Please design the shaft of a 750 W servo motor. Z = 0 is the flange face, positive outward. A customer's hub clamps on a plain end of 14 mm diameter, 30 mm long, with a DIN 332 M5 centre hole.

Behind it follow:
- a bearing of 20 mm bore, Z = -2 to -11, inner ring 25 mm outside
- a rotor core, bore 20 H6, Z = -20 to -75, with a 2 mm plate on each end
- a bearing of 15 mm bore, Z = -80 to -89, inner ring 20.4 mm outside
- an encoder coupling, Z = -90 to -94, bore 8 mm with a flat 3.4 mm from the axis, bonded on

Core and rear bearing go on from the rear. The hub sees 400 N across at Z = 15, 120 N inward and 7.5 N m at peak, at up to 6,700 rpm. The core must pass on that torque by its fit. 30,000 a year.

The highest stress is at the root of the 14 mm end. The side load bends it with 400 × 15 = 6,000 N mm, which gives 22 MPa, and 7.5 N m adds 14 MPa of shear. C45 carries that easily, and a 0.6 mm fillet eases the corner.

The shaft is turned from bar in two set-ups, and the seats are then ground between centres, so that they share one axis. No wheel can grind into a sharp corner, so each of the three seats has a relief groove beside its shoulder, at Z = -11, -18 and -80, 1 mm wide and 0.2 mm deep. The one at Z = -18 lies under the end plate, so the core keeps its whole seat. The side load's largest moment, 400 × 21.5 = 8,600 N mm in the front bearing, would give only 12 MPa in the 19.6 mm that the groove at Z = -11 leaves. The rear centre has a 2 mm pilot hole, 5 mm deep from the shaft's end: a bare cone would end in a point 3.5 mm deep, where the tip of the grinder's centre can touch bottom.

A 24 mm collar from Z = -11 to -18 is the stop for both sides: the front bearing's inner ring, 25 mm outside, and the first end plate. The core seat is ground to p6, at most 20.035 mm, so it is tight in an H6 bore at every size. Behind it a 19 mm neck forms the rear bearing's shoulder, below its 20.4 mm ring.

The stub is 7.92 mm thick to leave room for adhesive. Its milled flat sets the coupling's angle.

The part in build123d (millimetres):

```python
"""Shaft."""

from functools import cache
from math import radians, tan
from build123d import *

CLIP_Z = -0.5
SHIM_T = 1.5
FRONT_BORE = 20
FRONT_W = 9
REAR_BORE = 15
REAR_W = 9
REAR_Z = -80
STACK = 55
STACK_Z = -20  # front end of the rotor core
CORE_BORE = 20
PLATE_T = 2
SHAFT_D, SHAFT_L, SHAFT_CHAMFER, SHAFT_FILLET = 14, 30, 0.8, 0.6
COLLAR_D, NECK_D, STUB_D, STUB_L, STUB_FLAT, REAR_CENTRE = 24, 19, 8, 4, 3.4, 4
REAR_PILOT, REAR_PILOT_L = 2, 5  # clears the tip of the grinder's centre
RELIEF_W, RELIEF_DEPTH, RELIEF_R = 1, 0.2, 0.1  # grooves at the shoulders, in which the grinding wheel runs out
BEARING_GRIP, CORE_GRIP = 0.012, 0.035  # largest interference on the diameter; the core's seat is p6, in a bore of H6
CENTRE_MOUTH, CENTRE_BORE, CENTRE_BORE_L, CENTRE_THREAD_L, CENTRE_DRILL_L = 8.1, 5.3, 4, 12.5, 17  # DIN 332 M5
BOND_PLAY = 0.08
PITCH = {2: 0.4, 3: 0.5, 4: 0.7, 5: 0.8}
DRILL_POINT = 140
STACK_END_Z = STACK_Z - STACK
FRONT_Z = CLIP_Z - SHIM_T
LIP_Z = FRONT_Z - FRONT_W
STUB_Z = REAR_Z - REAR_W - 1


def section(points, rounds=()):
    """Half section (r, z) of a round feature; rounds: (number of the corner, radius)."""
    with BuildSketch(Plane.XZ) as half:
        Polygon(*points, align=None)
        for k, radius in rounds:
            fillet(half.vertices().sort_by_distance((*points[k], 0))[0], radius)
    return half.sketch


def drilled(d, depth):
    """Half section of a blind hole below z = 0, with the drill's point."""
    return [(d / 2, -depth), (0, -depth - d / 2 / tan(radians(DRILL_POINT / 2)))]


COLLAR_Z = STACK_Z + PLATE_T
NECK_Z = STACK_END_Z - PLATE_T - 0.5
JOURNAL, CORE_SEAT, REAR_JOURNAL, STUB = FRONT_BORE + BEARING_GRIP, CORE_BORE + CORE_GRIP, REAR_BORE + BEARING_GRIP, STUB_D - BOND_PLAY
CENTRE_CONE_L = (CENTRE_MOUTH - CENTRE_BORE) / 2 / tan(radians(30))


def stub_flat(z):
    """What is cut off a stub that begins at z: the flat clocks its coupling hub."""
    return Pos(0, STUB_FLAT - BOND_PLAY / 2, z) * Box(STUB_D, STUB_D, STUB_L, align=(Align.CENTER, Align.MIN, Align.MIN), mode=Mode.PRIVATE)


def relief(d, z, way):
    """The groove in a ground seat, from its shoulder at z; way: 1 if the seat lies in front of the shoulder, -1 if behind."""
    floor, end = d / 2 - RELIEF_DEPTH, z + way * RELIEF_W
    return [(floor, z), (floor, end), (d / 2, end)]


@cache
def make_shaft():
    end_z = STUB_Z - STUB_L
    outside = [(SHAFT_D / 2 - SHAFT_CHAMFER, SHAFT_L), (SHAFT_D / 2, SHAFT_L - SHAFT_CHAMFER), (SHAFT_D / 2, 0), (JOURNAL / 2 - 0.3, 0), (JOURNAL / 2, -0.8),
               *reversed(relief(JOURNAL, LIP_Z, 1)), (COLLAR_D / 2, LIP_Z), (COLLAR_D / 2, COLLAR_Z), *relief(CORE_SEAT, COLLAR_Z, -1), (CORE_SEAT / 2, NECK_Z), (NECK_D / 2, NECK_Z - 1), (NECK_D / 2, REAR_Z),
               *relief(REAR_JOURNAL, REAR_Z, -1), (REAR_JOURNAL / 2, STUB_Z + 0.8), (REAR_JOURNAL / 2 - 0.3, STUB_Z), (STUB / 2, STUB_Z), (STUB / 2, end_z + 0.5), (STUB / 2 - 0.3, end_z)]
    rear_centre = [(REAR_CENTRE / 2, end_z), (REAR_PILOT / 2, end_z + (REAR_CENTRE - REAR_PILOT) / 2 / tan(radians(30))), *[(r, end_z - z) for r, z in drilled(REAR_PILOT, REAR_PILOT_L)]]
    front_centre = [(r, SHAFT_L + z) for r, z in [*reversed(drilled(5 - PITCH[5], CENTRE_DRILL_L)), (2.5 - PITCH[5] / 2, -CENTRE_THREAD_L), (2.5, -CENTRE_THREAD_L), (2.5, -CENTRE_BORE_L),
                                                  (CENTRE_BORE / 2, -CENTRE_BORE_L), (CENTRE_BORE / 2, -CENTRE_CONE_L), (CENTRE_MOUTH / 2, 0)]]
    with BuildPart() as shaft:
        revolve(section(outside + rear_centre + front_centre, [(2, SHAFT_FILLET), *[(k, RELIEF_R) for k in (6, 7, 10, 11, 16, 17)]]))
        add(stub_flat(end_z), mode=Mode.SUBTRACT)
    return shaft.part


result = make_shaft()
```
